The bezel holds a stereo camera and its window under the hood of a robotic mower. Datum: the camera's axis where it meets the lid's flat front wall; x across, y up, z forward, in mm.

- M3 inserts, flush with the wall, at (0, −22) and (±65.5, 6), for screws 20 long.
- Camera board 88 × 22 × 1.6, front face at z 13.6, holes for 2.9 screws at (±12, 0). Lens barrels 19 in diameter at (±31, 0) end at z 27.
- Polycarbonate pane 108.7 × 32.2 × 1.5 with round ends, leaning 24°, top forward.
- A 2 mm foam ring, 112 × 34 outside and 105 × 27 inside, seals against the wall when squeezed to 1.3.
- The hood's inside passes (±82, −8), (±65, 18) and (0, 20.4). Stay above y −30.
- Jets of water, sun. 30,000 a year.

Window, camera and seal all hang on this one piece, so their positions come out of one mould. I use black PC: it expands like the pane that is glued to it.

A 2.5 mm plate fills the hood's opening and leans with the pane. Behind it a sleeve runs back to 1.3 mm from the lid, where its 2.1 mm edge presses the foam ring by a third.

The pane lies flush in a recess, on a 2.5 mm wall with two 19.6 mm holes for the barrels. This wall hides the camera board. The pane sits as far back as the lenses allow: it clears the lower edge of the barrels by only about 0.1 mm, so that distance must be checked on first mouldings.

Three wells seat the screw heads at z 16, which leaves 4 mm of thread in the inserts. Round them the face steps back 0.9 mm. Two bosses inside the sleeve carry the camera.

The part in CadQuery (millimetres):

```python
"""Camera bezel."""

import math
import cadquery as cq


def both(points):
    """Points on the left, and their twins on the right."""
    return [(side * p[0], *p[1:]) for p in points for side in (1, -1)]


def whole(half):
    """The outline of which this is the left half."""
    return [*half, *((-p[0], *p[1:]) for p in half[::-1] if p[0])]


THIN = 2.5
PIN_DRAFT = 0.6
ROOT_COVE = 1.0
SMALL_BOSS = 6.0
SMALL_PILOT = 2.3
WINDOW = (112, 34)
PANE = 1.5
LENS_X = 31
BEZEL_NOSE, BEZEL_LEAN, BEZEL_RIM, BEZEL_PLATE = 33, 24, 0.8, [(0, -28.2), (81.5, -26), (81.5, -9.3), (64.3, 17.4), (0, 20)]
BEZEL_CORNER, BEZEL_SUNK = [(95, -7.5), (61, -7.5), (52, 7), (40, 14), (40, 32), (95, 32)], 0.9
BEZEL_SCREWS, BEZEL_SEAT, CAMERA_BOARD, CAMERA_SCREWS = [(0, -22), *both([(65.5, 6)])], 16, 13.6, both([(12, 0)])
CAMERA_GAP = 1.3


def cone(points, z0, z1, d, draft=PIN_DRAFT):
    """Core pins of diameter d at z0, which narrow toward z1."""
    high = z1 - z0
    tip = d / 2 - high * math.tan(math.radians(draft))
    pins = [cq.Solid.makeCone(d / 2, tip, high, cq.Vector(x, y, z0)) for x, y in points]
    return cq.Workplane(obj=cq.Compound.makeCompound(pins))


def post(points, tip, root, d):
    """Bosses of diameter d at their tip, which widen toward their root."""
    return cone(points, tip, root, d, -PIN_DRAFT)


def window(z0, z1, grow=0.0, draft=0.0):
    """The window's outline, moved out by grow at z0, which narrows toward z1."""
    def outline(by):
        w, h = WINDOW
        return cq.Sketch().rect(w + 2 * by, h + 2 * by).vertices().fillet(h / 2 - 0.2 + by)

    if not draft:
        return cq.Workplane("XY", origin=(0, 0, z0)).placeSketch(outline(grow)).extrude(z1 - z0)
    end = grow - abs(z1 - z0) * math.tan(math.radians(draft))
    return (
        cq.Workplane("XY")
        .placeSketch(
            outline(grow).moved(cq.Location(cq.Vector(0, 0, z0))),
            outline(end).moved(cq.Location(cq.Vector(0, 0, z1))),
        )
        .loft(ruled=True)
    )


lean = math.radians(BEZEL_LEAN)
BEZEL_FRONT = cq.Plane(origin=(0, 0, BEZEL_NOSE), xDir=(1, 0, 0), normal=(0, -math.sin(lean), math.cos(lean)))


def behind(depth):
    """All that lies so deep behind the camera's leaning front."""
    return cq.Workplane(BEZEL_FRONT).workplane(offset=-depth).rect(300, 300).extrude(depth - 150)


ahead, back = BEZEL_NOSE + 15, BEZEL_RIM + THIN


def root_corner(edge):
    """Whether an edge is an inside corner, where the window's wall meets the plate."""
    middle = edge.Center()
    depth = -BEZEL_FRONT.toLocalCoords(middle).z
    at_root = min(abs(depth - back), abs(depth - PANE - THIN)) < 0.01
    return at_root and abs(middle.x) < 60 and abs(middle.y) < 20


# the leaning plate, with the wall round the window behind it
bezel = (
    cq.Workplane("XY")
    .polyline(whole(BEZEL_PLATE))
    .close()
    .offset2D(3, "intersection")
    .extrude(ahead)
    .intersect(behind(BEZEL_RIM).cut(behind(back)))
    .union(window(ahead, CAMERA_GAP, 0.5, PIN_DRAFT).intersect(behind(back - 1)))
    .cut(window(0, ahead, -2.1, PIN_DRAFT).intersect(behind(PANE + THIN)))
)
bezel = bezel.edges().filter(root_corner).fillet(ROOT_COVE)
bezel = bezel.intersect(cq.Workplane("XY").polyline(whole(BEZEL_PLATE)).close().extrude(ahead))
bezel = bezel.union(window(0, ahead).intersect(behind(0).cut(behind(back - 1))))

# screw bosses, and the rib from the lowest one to the wall
slim = 2 * (ahead - CAMERA_GAP) * math.tan(math.radians(PIN_DRAFT))
rib = (
    cq.Workplane("XY", origin=(0, -18.2, ahead))
    .rect(7.8, 3.8)
    .workplane(offset=CAMERA_GAP - ahead)
    .rect(7.8 - slim, 3.8 - slim)
    .loft(ruled=True)
)
bezel = bezel.union(post(BEZEL_SCREWS, 0, ahead, 8.8).intersect(behind(back - 1)))
bezel = bezel.union(rib.intersect(behind(back - 1)))

# seat of the pane
bezel = bezel.cut(window(0, ahead, -1.5).cut(behind(PANE)))

# the face steps back round the three screws
low = BEZEL_SCREWS[0][1]
sunk = (
    cq.Workplane("XY")
    .polyline(BEZEL_CORNER)
    .close()
    .extrude(ahead)
    .edges("|Z")
    .fillet(7)
    .mirror("YZ", union=True)
    .union(
        cq.Workplane("XY", origin=(0, low / 2, 0))
        .rect(9.6, 9.6 - low)
        .extrude(ahead)
        .edges("|Z")
        .fillet(9.6 / 2 - 0.3)
    )
    .cut(window(0, ahead))
    .cut(behind(BEZEL_RIM + BEZEL_SUNK))
)
bezel = bezel.cut(sunk)

# lens holes
bezel = bezel.cut(
    cq.Workplane("XY", origin=(0, 0, BEZEL_SEAT))
    .pushPoints([(LENS_X, 0), (-LENS_X, 0)])
    .circle(19.6 / 2)
    .extrude(ahead - BEZEL_SEAT)
)

# screw holes
bezel = bezel.cut(post(BEZEL_SCREWS, BEZEL_SEAT, ahead, 6.2)).cut(cone(BEZEL_SCREWS, 0, BEZEL_SEAT, 3.7))

# camera board's bosses
bezel = bezel.union(post(CAMERA_SCREWS, CAMERA_BOARD, ahead, SMALL_BOSS).intersect(behind(back)))
bezel = bezel.cut(cone(CAMERA_SCREWS, CAMERA_BOARD, BEZEL_NOSE - 5, SMALL_PILOT))

result = bezel
```
